A vacuum gripper for cartons of up to 18 kg needs a backbone that joins the robot to the suction face and spreads the vacuum over it. With the plate's centre as datum, and all places as seen from below, a 36 mm column meets its top with four M5 threads on a 24 mm circle and two 4 mm dowels 24 mm apart, and its screws must be reached from below; an ejector of 56 × 70 mm sits on top at (4, −70), with its suction port there and M4 screws at (−16, −90) and (24, −48), and a housing takes M4 screws at (±52, ±127). Underneath, a flat 3 mm sheet with a 38 mm hole in the middle, for the column's screws, and 28 small holes, within ±45 mm across and ±105 mm along, is glued on; the vacuum is 63 kPa, and 100 are needed a year.

Plate and vacuum chamber can be one piece. I mill it from 10 mm aluminium 6061, 144 × 268 mm, with a pocket 7 mm deep underneath. The glued sheet closes the pocket, so no hoses are needed.

The rim is 13 mm wide, which gives the glue a good land and holds the housing's four threads outside the vacuum. A 52 mm island in the middle keeps the column's screws and dowels out of the chamber and takes the load at full thickness. Two 12 mm islands do the same for the ejector's screws. One 10 mm hole leads up to its port.

That leaves a 3 mm roof. Even without the islands' support, the vacuum would stress it to only about 0.5 × 0.063 × 118² / 3² = 49 MPa, which is harmless. The column's screw heads are sunk 4 mm from below; they are 5 mm high, so they stand 1 mm into the sheet's middle hole.

The part in build123d (millimetres):

```python
"""Gripper plate, drawn upside down: its top is at z = 80, and its underside, with the pocket, at z = 90. x and y start at its centre, as seen from below."""

import math
from collections import namedtuple
from build123d import *

G_EIGHTH = 9.73  # ISO 228 G1/8
PITCH = {2: 0.4, 2.5: 0.45, 3: 0.5, 4: 0.7, 5: 0.8, 6: 1, 8: 1.25, G_EIGHTH: 0.907, 10: 1.5, 12: 1, 16: 1.5, 20: 1.5}  # M12 to M20 are fine threads
CLEAR = {2: 2.4, 2.5: 2.9, 3: 3.4, 4: 4.5, 5: 5.5, 6: 6.6, 8: 9, 10: 11}
Holes = namedtuple("Holes", "plane spots d depth thread head sunk reamed blind", defaults=(0, None, 0, False, False))


def ring_of(radius, count, start=0):
    return [(radius * math.cos(a), radius * math.sin(a)) for a in (math.radians(start + 360 * k / count) for k in range(count))]


def four(x, y):
    return [(-x, -y), (x, -y), (x, y), (-x, y)]


def tapped_through(plane, spots, m, depth):
    return Holes(plane, spots, m, depth, depth)


GRIPPER = (144, 268, 16)  # plate: across, along, corner
PLATE_Z, PLATE_THICK, CHAMBER, GRIPPER_RIM, ISLAND = 80, 10, 7, 13, 52
COLUMN_SPOTS = ring_of(12, 4, 45)
COLUMN_DOWELS = ring_of(12, 2)
COLUMN_DOWEL = (4, 16)
SHELL_SCREWS = four(52, 127)
EJECTOR_AT = (4, -70)
EJECTOR_SCREWS = [(-16, -90), (24, -48)]


def hole_profile(h):
    r, core = h.d / 2, (h.d - PITCH[h.d]) / 2 if h.thread else 0
    mouth = [(h.head[0] / 2, 1), (h.head[0] / 2, -h.head[1]), (r, -h.head[1])] if h.head else [(h.sunk / 2 + 1, 1), (r, r - h.sunk / 2)] if h.sunk else [(r, 1)]
    if 0 < h.thread < h.depth:
        return [(0, 1), *mouth, (r, -h.thread), (core, -h.thread), (core, -h.depth), (0, -h.depth - 0.36 * core)]
    return [(0, 1), *mouth, (r, -h.depth), (0, -h.depth)]


def drill(*groups):
    for h in groups:
        tool = Solid.revolve(Plane.XZ * Face(Wire.make_polygon(hole_profile(h))), 360, Axis.Z)
        add([h.plane * Pos(x, y) * tool for x, y in h.spots], mode=Mode.SUBTRACT)


def pad(plane, wide, long, corner_radius, high, at=(0, 0), mode=Mode.ADD):
    """A rectangle with round corners, drawn along the plane's normal."""
    with BuildSketch(plane) as outline:
        with Locations(at):
            RectangleRounded(wide, long, corner_radius)
    extrude(outline.sketch, high, dir=plane.z_dir, mode=mode)


PLATE_BOTTOM = PLATE_Z + PLATE_THICK
PLATE_HOLES = [Holes(Plane.XY.offset(PLATE_BOTTOM), COLUMN_SPOTS, CLEAR[5], PLATE_THICK, head=(10, 4)), Holes(Plane.XY.offset(PLATE_BOTTOM - CHAMBER), [EJECTOR_AT], 10, PLATE_THICK - CHAMBER),
               tapped_through(Plane.XY.offset(PLATE_BOTTOM), SHELL_SCREWS + EJECTOR_SCREWS, 4, PLATE_THICK), Holes(Plane.XY.offset(PLATE_BOTTOM), COLUMN_DOWELS, COLUMN_DOWEL[0], PLATE_THICK, reamed=True)]
EJECTOR_BOSS = 12


def chamber_outline():
    with BuildSketch() as chamber:
        RectangleRounded(GRIPPER[0] - 2 * GRIPPER_RIM, GRIPPER[1] - 2 * GRIPPER_RIM, 8)
        Circle(ISLAND / 2, mode=Mode.SUBTRACT)
        with Locations(*EJECTOR_SCREWS):
            Circle(EJECTOR_BOSS / 2, mode=Mode.SUBTRACT)
    return chamber.sketch


outline = Pos(0, 0, PLATE_BOTTOM) * chamber_outline()
with BuildPart() as plate:
    pad(Plane.XY.offset(PLATE_Z), *GRIPPER, PLATE_THICK)
    extrude(outline, -CHAMBER, mode=Mode.SUBTRACT)
    drill(*PLATE_HOLES)

result = plate.part
```
